The fixed body of an air slide holds two cylinders and carries the table's guide rail. 3,000 a year. Datum: front face, midway between the cylinder axes; y runs back, z toward the machine.

- Cylinders: 16 mm pistons at x ±12.75. DIN 472 18 x 1 rings hold the closures; their O-rings (17.6 mm free, 17 mm fitted) sit 17.4 mm from the front and 5.9 mm from the rear face, 75 mm back.
- Machine face, z 12: M6 at y 19 and 59, also passing M5 screws; 5 mm pin hole and slot beside them at x −26.
- Rail: 20 mm wide, foot at z −11.5, M5 screws from the machine face at y 6.5 and 41.5.
- Left: M5 ports at y 26 and 65; bracket tongue 10.45 x 21 x 2.5 mm at y 9, M5 at z −6.5 and 5, 1,100 N knock.
- Rear bracket: M5 at (−26, −6) and (0, −5.5).
- Right: two 4 mm switches.
- 1.05 MPa proof.

The outline is the same from end to end, so I extrude it in 6063-T6 with the switch grooves and two weight-saving troughs in it. The trough floors follow the bores at a radius of 10.3 mm, which leaves 2.3 mm over the 16 mm bores and 1.8 mm where they widen to 17 mm. Everything else is milled, and the bores are honed and hard anodised to run against the seals.

Each bore end narrows from 18 to 17 to 16 mm through 30 degree cones. The O-rings pass the ring groove, and the piston seals pass the air passage, before anything squeezes them.

From each port a 3 mm passage runs through the near bore and the web into the far one, so one port serves both and no plug is needed. The bracket's tongue gets a seat 10.5 mm wide and 2.5 mm deep, which takes the knock on its flanks. Its screw holes break into the bore's mouth, on the open-air side of the O-ring.

The model, in CadQuery:

```python
"""Body. Origin: on the front face, midway between the bores."""

from math import radians, tan
import cadquery as cq

BORE = 16
BORE_PITCH, BORE_Z = 25.5, 28
BORE_XS = (-BORE_PITCH / 2, BORE_PITCH / 2)
SET_IN = 2  # each adjuster is set to take this much off the stroke
HARD_COAT = 0.03  # half of it grows outward, so bores that run are cut this much over size and come out nominal
EDGE = 0.3  # broken edges
MOUTH = 0.2  # chamfer at plain holes
LEAD_ANGLE = 30  # of the lead-ins that seals and rollers pass
LEAD = tan(radians(LEAD_ANGLE))
PITCH = {3: 0.5, 4: 0.7, 5: 0.8, 6: 1, 10: 1}
CLEARANCE = {3: 3.4, 4: 4.5, 5: 5.5}
THREAD_MOUTH = 0.4
CBORE_D, CBORE_DEPTH = 9, 5.5  # for M5 cap screws
PIN_D, PIN_SLOT, PIN_DEPTH = 5, 6, 5  # seats for ISO 2338 5 mm locating pins
PLATE_T = 10
BUMPER_HEAD_T = 2
HEIGHT, BODY_L, BODY_X0, BODY_X1, BODY_Z0, DECK_CORNER, BASE_CORNER = 40, 75, -31, 26.5, 16, 0.5, 0.8
BODY_Y = PLATE_T + BUMPER_HEAD_T + SET_IN
BASE, DECK = HEIGHT - BORE_Z, BODY_Z0 - BORE_Z  # the body's two faces, from the bore axes
TROUGH_W, TROUGH_FOOT, TROUGH_DEPTH, CROWN_R, TROUGH_R = 13, 12, 4, 10.3, 1.2
SWITCH_D, SWITCH_GAP, SWITCH_ZS = 4.2, 3, (-2.5, 3.5)  # round grooves for 4 mm auto switches
SWITCH_IN = 1.8  # from the side to their centres
MOUNT_YS, PIN_X = (19, 59), -26  # two M6 threads
MOUNT_THREAD, MOUNT_BORE = 12, 5.1  # M5 screws pass through from the table side
RAIL_SCREW_YS = (6.5, 41.5)
PORT_YS, PORT_THREAD = (26, 65), 5  # M5 x 0.8 air ports
PASSAGE_D = 3  # runs on from each port through both bores
MOUTH_D, SEAT_D = 18, 17
RING_GROOVE_D = 19
RING_GROOVE_W = 1.1
RING_LAND = 1.5
RING_IN = EDGE + RING_LAND + RING_GROOVE_W
FRONT_MOUTH, REAR_MOUTH = 13.5, 3.8  # depths at which the mouths narrow to the seats
FRONT_SEAT, REAR_SEAT = (port + PASSAGE_D / 2 + 1 for port in (PORT_YS[0], BODY_L - PORT_YS[1]))
CONE_L = (MOUTH_D - SEAT_D) / 2 / LEAD
RAIL_W = 20
RAIL_SEAT = 0.5
SIDE_T = 11
SIDE_Y = 17.5
SIDE_SCREW_ZS = (21.5, 33)
TONGUE_W, TONGUE_L, SIDE_SEAT, SIDE_SEAT_R = 10.5, 21, 2.5, 1.5  # the bracket's tongue takes the knock that friction alone would not
SIDE_THREAD = 8.2  # runs out into the bore's mouth, on the open-air side of the O-ring
SIDE_SCREW_Y = SIDE_Y + SIDE_T / 2
REAR_SCREWS, END_THREAD = [(-26, 22), (0, 22.5)], 9


def drill_depth(d, thread):
    """How deep the tap drill goes for a blind thread."""
    return thread + 1.5 * PITCH[d]


def tapped_holes(part, plane, points, d, depth):
    """Blind threads at points on a workplane."""
    return (
        part.copyWorkplane(plane)
        .pushPoints(points)
        .cskHole(d, d + 2 * THREAD_MOUTH, 90, depth)
        .pushPoints(points)
        .hole(d - PITCH[d], drill_depth(d, depth))
    )


def bore_end(mouth, seat):
    """The room at one end of a bore: mouth with ring groove, the O-ring's cone, seat, and the piston seal's cone."""
    steps = [
        (MOUTH_D + 2 * EDGE * LEAD, 0),
        (MOUTH_D, EDGE),
        (MOUTH_D, RING_IN - RING_GROOVE_W),
        (RING_GROOVE_D, RING_IN - RING_GROOVE_W),
        (RING_GROOVE_D, RING_IN),
        (MOUTH_D, RING_IN),
        (MOUTH_D, mouth),
        (SEAT_D, mouth + CONE_L),
        (SEAT_D, seat),
        (BORE, seat + CONE_L),
    ]
    return (
        cq.Workplane("XY")
        .polyline([(0, 0), *[(d / 2, y) for d, y in steps], (0, steps[-1][1])])
        .close()
        .revolve(360, (0, 0, 0), (0, 1, 0))
    )


# the extruded outline of the body
body = (
    cq.Workplane("XY", origin=(BODY_X0, 0, DECK))
    .box(BODY_X1 - BODY_X0, BODY_L, BASE - DECK, centered=False)
    .edges("|Y and <Z")
    .chamfer(DECK_CORNER)
    .edges("|Y and >Z")
    .chamfer(BASE_CORNER)
)

wall = [(TROUGH_FOOT / 2, BASE - TROUGH_DEPTH), (TROUGH_W / 2, BASE - EDGE), (TROUGH_W / 2 + EDGE + 1, BASE + 1)]
trough_section = (
    cq.Sketch()
    .polygon([*wall, *[(-x, z) for x, z in reversed(wall)], wall[0]])
    .circle(CROWN_R, mode="s")
    .vertices("<Y")
    .fillet(TROUGH_R)
)
trough = cq.Workplane("XZ").placeSketch(trough_section).extrude(-BODY_L)
for x in BORE_XS:
    body = body.cut(trough.translate((x, 0, 0)))

switch_grooves = (
    cq.Workplane("XZ")
    .pushPoints([(BODY_X1 - SWITCH_IN, z) for z in SWITCH_ZS])
    .circle(SWITCH_D / 2)
    .extrude(-BODY_L)
    .pushPoints([(BODY_X1 - SWITCH_IN + SWITCH_D / 2, z) for z in SWITCH_ZS])
    .rect(SWITCH_D, SWITCH_GAP)
    .extrude(-BODY_L)
)
body = body.cut(switch_grooves)

# rail seat
body = body.cut(cq.Workplane("XY", origin=(0, BODY_L / 2, DECK)).box(RAIL_W, BODY_L, 2 * RAIL_SEAT))

# bores
body = body.copyWorkplane(cq.Workplane("XZ")).pushPoints([(x, 0) for x in BORE_XS]).hole(BORE + HARD_COAT)
front_end = bore_end(FRONT_MOUTH, FRONT_SEAT)
rear_end = bore_end(REAR_MOUTH, REAR_SEAT).mirror("XZ").translate((0, BODY_L, 0))
for x in BORE_XS:
    body = body.cut(front_end.translate((x, 0, 0))).cut(rear_end.translate((x, 0, 0)))

# mounting threads and rail screws
mounts = [(0, y) for y in MOUNT_YS]
rail_screws = [(0, y) for y in RAIL_SCREW_YS]
body = (
    body.copyWorkplane(cq.Workplane("XY", origin=(0, 0, BASE)))
    .pushPoints(mounts)
    .cskHole(6, 6 + 2 * THREAD_MOUTH, 90, MOUNT_THREAD)
    .pushPoints(mounts)
    .hole(MOUNT_BORE)
    .pushPoints(rail_screws)
    .cskHole(CBORE_D, CBORE_D + 2 * MOUTH, 90, CBORE_DEPTH)
    .pushPoints(rail_screws)
    .hole(CLEARANCE[5])
)

# locating hole and slot
body = (
    body.copyWorkplane(cq.Workplane("XY", origin=(0, 0, BASE)))
    .pushPoints([(PIN_X, MOUNT_YS[0])])
    .circle(PIN_D / 2)
    .pushPoints([(PIN_X, MOUNT_YS[1])])
    .slot2D(PIN_SLOT, PIN_D, 90)
    .cutBlind(-PIN_DEPTH)
    .edges(
        cq.selectors.BoxSelector(
            (PIN_X - PIN_SLOT / 2, MOUNT_YS[0] - PIN_SLOT, BASE - 0.1),
            (PIN_X + PIN_SLOT / 2, MOUNT_YS[1] + PIN_SLOT, BASE + 0.1),
        )
    )
    .chamfer(MOUTH)
)

# air ports
ports = [(0, y) for y in PORT_YS]
body = (
    tapped_holes(body, cq.Workplane("ZY", origin=(BODY_X0, 0, 0)), ports, 5, PORT_THREAD)
    .pushPoints(ports)
    .hole(PASSAGE_D, BORE_XS[1] - BODY_X0)
)

# seat of the side bracket's tongue, open toward the table
side_seat = (
    cq.Workplane("YZ", origin=(BODY_X0, SIDE_SCREW_Y - BODY_Y, DECK))
    .rect(TONGUE_W, 2 * (TONGUE_L + SIDE_SEAT_R))
    .extrude(SIDE_SEAT)
    .edges("|X")
    .fillet(SIDE_SEAT_R)
)
body = body.cut(side_seat)
body = tapped_holes(
    body,
    cq.Workplane("ZY", origin=(BODY_X0 + SIDE_SEAT, 0, 0)),
    [(z - BORE_Z, SIDE_SCREW_Y - BODY_Y) for z in SIDE_SCREW_ZS],
    5,
    SIDE_THREAD,
)

body = tapped_holes(
    body,
    cq.Workplane("ZX", origin=(0, BODY_L, 0)),
    [(z - BORE_Z, x) for x, z in REAR_SCREWS],
    5,
    END_THREAD,
)

result = body
```
